This part guides the slide that carries a band saw's upper wheel, and takes the blade's pull into the head.

Datum: the rails' front face, at the wheel's axis. Dimensions are forward, sideways, up.

- Rails: four shoulder screws, 12 mm with 16 mm shoulders, at ±42 sideways, +90 and -130 up. The part hangs and rocks on the upper two. An M10 screw at -150 moves its foot 2 mm each way.
- Slide: 130 wide, 25.9 thick, its four corners rounded to 8, front face 49 forward, from -72 to +60. It travels 35 down and 10.5 up, and must be stopped there.
- Two keeper strips, 35 x 215 x 8, hold the slide in; M8 bolts at ±77.5 sideways, -90 and +74 up.
- Tension screw: 37 forward, 25 right. Its seat bolts on from below with two M8 screws 56 apart; a 28 mm bearing stands up through your part.

The blade pulls down with 2,600 N, 91 forward. Stay within 65 forward. 400 a year.

Slideway, hangers and foot must stay true to each other, so I make them one grey iron casting, 190 x 289 mm. Iron also makes a good slideway.

- **Slideway:** 130.1 mm wide, 26 mm deep and 177.5 mm long. That is the slide plus its 45.5 mm travel, so the ends are the stops.
- **Hanging:** the back stands 2 mm off the rails. The web is 14 mm thick at the upper screws and 12 mm at the lower ones, which lets the foot swing 2 mm both ways. The blade's pull acts 82 mm in front of the web, and presses the foot on the M10 screw with about 2,600 x 82/240 = 0.9 kN.
- **Foot:** 15 mm thick, with a 30 mm hole for the bearing. The pull acts 14 mm in front of the wall: 36 N m, or about 11 MPa over a 100 mm strip, less the 11 mm that the hole takes from it there.
- **Coring:** the middle is open and the sides are pocketed between the keeper bolts, which saves iron and machining.

Only back, pads, slideway, foot and the seats of the shoulder screws are milled; the rest is painted.

The model, in FreeCAD:

```python
"""Slide frame. x runs backward, with the rails' front face at x = 141; y runs left and z up from the wheel's axis."""

import math

import FreeCAD as App
import Part
from FreeCAD import Vector

BACK = Vector(1, 0, 0)
FRONT = Vector(-1, 0, 0)
LEFT = Vector(0, 1, 0)
UP = Vector(0, 0, 1)
PITCH = {3: 0.5, 4: 0.7, 5: 0.8, 6: 1, 8: 1.25, 10: 1.5, 12: 1.75, 16: 2}
CLEAR = {3: 3.4, 4: 4.5, 5: 5.5, 6: 6.6, 8: 9, 10: 11, 12: 13, 16: 17}
STOCK = 2.5
LARGE_STOCK = 4
DRAFT = 1.5
THRUST_OD = 28  # outside diameter of the housing washer
PLATE = 4
HEAD_DEEP = 160
RAIL_T = 15
LOWER_RAIL_Z = 1440
UPPER_RAIL_Z = 1675
RAIL_X = HEAD_DEEP - PLATE - RAIL_T
UPPER_Z = 1590
SLIDE_X = 92
SLIDE_BACK = 118
SLIDE_HALF = 65
SLIDE_Z = (-72, 60)
SLIDE_DOWN, SLIDE_UP = 35, 10.5
SLIDE_FRAME_HALF, SLIDE_FRAME_Z, SLIDE_FOOT_T = 95, (-175, 114), 15
HANGER, HANGER_SEAT_D = (12, 16), 20  # the slide frame hangs and rocks on the upper two of four shoulder screws
TRACKING_PLAY = 2
SLIDE_WEB_X, SLIDE_FRAME_BACK = RAIL_X - HANGER[1], RAIL_X - TRACKING_PLAY
SLIDE_FRAME_HOLES = [(y, z - UPPER_Z) for y in (-42, 42) for z in (LOWER_RAIL_Z + 20, UPPER_RAIL_Z + 5)]
HANGER_SEATS = [(SLIDE_WEB_X + TRACKING_PLAY * (z < 0), y, z - (CLEAR[12] - HANGER[0]) / 2) for y, z in SLIDE_FRAME_HOLES]
KEEPER_L = 215
KEEPER_T = 8
KEEPER_Y = 77.5
KEEPER_Z = -8
KEEPER_HOLES = (-82, 82)
TENSION_X = 104
TENSION_DY = -25
SEAT_HOLES = (-28, 28)
SPOT_DEEP = 1.5


def block(x0, x1, y0, y1, z0, z1):
    return Part.makeBox(x1 - x0, y1 - y0, z1 - z0, Vector(x0, y0, z0))


def holes(d, points, way, depth):
    return [Part.makeCylinder(d / 2, depth, Vector(*point), way) for point in points]


def core_drill(d):
    return round(d - PITCH[d], 1)


def blind_threads(d, points, way, depth):
    return holes(d, points, way, depth) + holes(core_drill(d), points, way, depth + 2 * PITCH[d])


def outline(axis, place, corners):
    """A closed wire through corners (u, v) or (u, v, radius), square to X (corners are y, z) or Y (x, z)."""
    points = [Vector(place, c[0], c[1]) if axis == "X" else Vector(c[0], place, c[1]) for c in corners]
    turns = []
    for i, point in enumerate(points):
        radius = corners[i][2] if len(corners[i]) == 3 else 0
        before = (points[i - 1] - point).normalize()
        after = (points[(i + 1) % len(points)] - point).normalize()
        half = before.getAngle(after) / 2
        reach = radius / math.tan(half)
        middle = point + (before + after).normalize() * (radius / math.sin(half) - radius)
        turns.append((radius, point + before * reach, middle, point + after * reach))
    edges = []
    for i, (radius, start, middle, end) in enumerate(turns):
        if radius:
            edges.append(Part.Arc(start, middle, end).toShape())
        edges.append(Part.LineSegment(end, turns[(i + 1) % len(turns)][1]).toShape())
    return Part.Wire(edges)


def prism(axis, start, end, corners):
    """An outline extruded along X (corners are y, z) or Y (x, z)."""
    way = BACK if axis == "X" else LEFT
    return Part.Face(outline(axis, start, corners)).extrude(way * (end - start))


def between(u0, u1, v0, v1, radius=0):
    return [(u0, v0, radius), (u1, v0, radius), (u1, v1, radius), (u0, v1, radius)]


def drafted(start, end, u0, u1, v0, v1, radius, round_end=0):
    """A block of a casting along X, or the sand in a pocket of it: it narrows from start to end."""
    lean = abs(end - start) * math.tan(math.radians(DRAFT))
    wide = outline("X", start, between(u0, u1, v0, v1, radius))
    narrow = outline("X", end, between(u0 + lean, u1 - lean, v0 + lean, v1 - lean, radius - lean))
    body = Part.makeLoft([wide, narrow], True, True)
    if round_end:
        body = body.makeFillet(round_end, [e for e in body.Edges if abs(e.CenterOfMass.x - end) < 1e-4])
    return body


def slide_frame_casting():
    (bottom, top), half, wall = SLIDE_FRAME_Z, SLIDE_FRAME_HALF, 60
    back, front, pads, web = SLIDE_FRAME_BACK + STOCK, SLIDE_X - KEEPER_T, SLIDE_X - STOCK, SLIDE_WEB_X - SPOT_DEEP
    low = KEEPER_Z - KEEPER_L / 2
    casting = drafted(back, front, -half, half, bottom - LARGE_STOCK, top, 8)
    casting = casting.cut(prism("Y", -half, half, [(front, bottom + SLIDE_FOOT_T - 1), (SLIDE_BACK, bottom + SLIDE_FOOT_T, 4), (SLIDE_BACK, low - 14, 4), (pads, low - 1), (pads, top), (front, top)]))
    casting = casting.cut(drafted(front, web, -wall, wall, bottom + SLIDE_FOOT_T + 5, top - 9, 8, 3))
    casting = casting.cut(drafted(web, back, -46, 46, SLIDE_Z[0] - SLIDE_DOWN, SLIDE_Z[1] + SLIDE_UP, 12))
    for hand in (-1, 1):  # the ways are cored out between the keepers' screws
        y = hand * (half + 1)
        casting = casting.cut(drafted(front, web, y - 20, y + 20, KEEPER_Z - 60, KEEPER_Z + 60, 10, 3))
    return casting.removeSplitter()


(bottom, top), half, way = SLIDE_FRAME_Z, SLIDE_FRAME_HALF, SLIDE_HALF + 0.05
frame = slide_frame_casting()
frame = frame.common(block(0, SLIDE_FRAME_BACK, -half, half, bottom, top))
frame = frame.cut(block(0, SLIDE_X, -half, half, bottom + 2 * SLIDE_FOOT_T, top))
frame = frame.cut(prism("X", SLIDE_X, SLIDE_BACK, between(-way, way, SLIDE_Z[0] - SLIDE_DOWN, SLIDE_Z[1] + SLIDE_UP, 8)))  # slideway; its ends stop the slide
drillings = holes(HANGER_SEAT_D, HANGER_SEATS, FRONT, TRACKING_PLAY + 2 * SPOT_DEEP)
drillings += holes(CLEAR[12], HANGER_SEATS, BACK, HANGER[1])
drillings += blind_threads(8, [(SLIDE_X, y, KEEPER_Z + z) for y in (-KEEPER_Y, KEEPER_Y) for z in KEEPER_HOLES], BACK, 18)
drillings += holes(THRUST_OD + 2, [(TENSION_X, TENSION_DY, bottom)], UP, SLIDE_FOOT_T + 7)
drillings += holes(8, [(TENSION_X, TENSION_DY + y, bottom) for y in SEAT_HOLES], UP, SLIDE_FOOT_T)
for drilling in drillings:
    frame = frame.cut(drilling)

result = frame.removeSplitter()
Part.show(result)
```
